Live relay boards sit close to the bare inside of a power strip's metal base, and something must insulate the base from them. Heights are in mm from the base's floor, x from mid-length.

- The base is a straight channel, 48.4 wide inside before it is painted.
- Live parts at 230 V lie between x −388 and 484. The relay boards' upper sides are 21.6 above the floor and their edges come within 3 of the side walls. A supply board, also live, lies between x −24 and 107: its upper side is 24.9 above the floor and its edges come within 3.2 of the walls.
- The front half's tongues come down along both walls to 24.2 above the floor and reach 2.65 in from the walls.
- Two nuts stand on the floor at x −271.65 and 350.65, on the centre line. They are 7.9 across and 2 high.
- Earth terminals need bare floor up to x −435. An end cap starts at x 489.
- Relays end 4.2 above the floor, and wires 3.4 thick run beside them, under the boards.
- Air inside may reach 60 °C or more, and the material must not feed a flame.
- 10,000 a year, fitted by hand without glue.

The relays leave only 4.2 mm over the floor and the boards 3 mm beside the walls, so the insulation has to be thin. Flame-retardant polycarbonate film of 0.5 mm fits and stands the heat.

It is cut flat on a steel-rule die, and its sides are folded up hot with an inner radius of 1 mm. The result is a channel that drops into the base. It is 47.7 mm wide outside, which gives 0.35 mm a side for paint and play. At 48.4 mm, the same as the base before paint, it would have no play and would jam or bow up off the floor.

The sides rise 24.1 mm. That puts them 2.5 mm above the relay boards' upper sides and 0.1 mm below the tongues, which keep the liner down once the body is closed. No glue or clip is needed.

The supply board is not covered in this way: the sides end 0.8 mm below its upper side, and its edges stand only 0.55 mm from the bare tongues. Higher sides would strike the tongues, so that board's mains copper must end at least 2.5 mm from its long edges, which leaves 3 mm to the tongues.

It runs from x −425 to 485, past the live parts at both ends but clear of the earth terminals and the end cap. Two 9 mm holes clear the 7.9 mm nuts and also locate the liner lengthwise.

CAD program (CadQuery, mm):

```python
"""Liner. z = 0 is the power strip's outlet face; the base's floor, from which the brief measures, is at z = -51.2 (FLOOR)."""

import cadquery as cq

WIDTH = 52
DEPTH = 53
WALL = 1.8
INSIDE = WIDTH / 2 - WALL
SLIP = 0.35  # a side, to drop into the painted base
FLOOR = WALL - DEPTH
BUTTON_SPAN = 622.3
BACK_SHIFT = 39.5  # brings both nuts, which hold the mounting buttons, between relays
BACK_MOUNTS = [s * BUTTON_SPAN / 2 + BACK_SHIFT for s in (-1, 1)]
LINER_T, LINER_X, LINER_H, LINER_R, LINER_HOLE = 0.5, (-425, 485), 24.1, 1, 9

length, middle = LINER_X[1] - LINER_X[0], sum(LINER_X) / 2
channel = (
    cq.Workplane("XY", origin=(middle, 0, FLOOR + LINER_T))
    .box(length, 2 * (INSIDE - SLIP - LINER_T), LINER_H - LINER_T, centered=(True, True, False))
    .edges("|X and <Z")
    .fillet(LINER_R)
)
holes = (
    cq.Workplane("XY", origin=(0, 0, FLOOR))
    .pushPoints([(x, 0) for x in BACK_MOUNTS])
    .circle(LINER_HOLE / 2)
    .extrude(1, both=True)
)
liner = (
    cq.Workplane("XY", origin=(middle, 0, FLOOR))
    .box(length, 2 * (INSIDE - SLIP), LINER_H, centered=(True, True, False))
    .edges("|X and <Z")
    .fillet(LINER_R + LINER_T)
    .cut(channel)
    .cut(holes)
)

result = liner
```
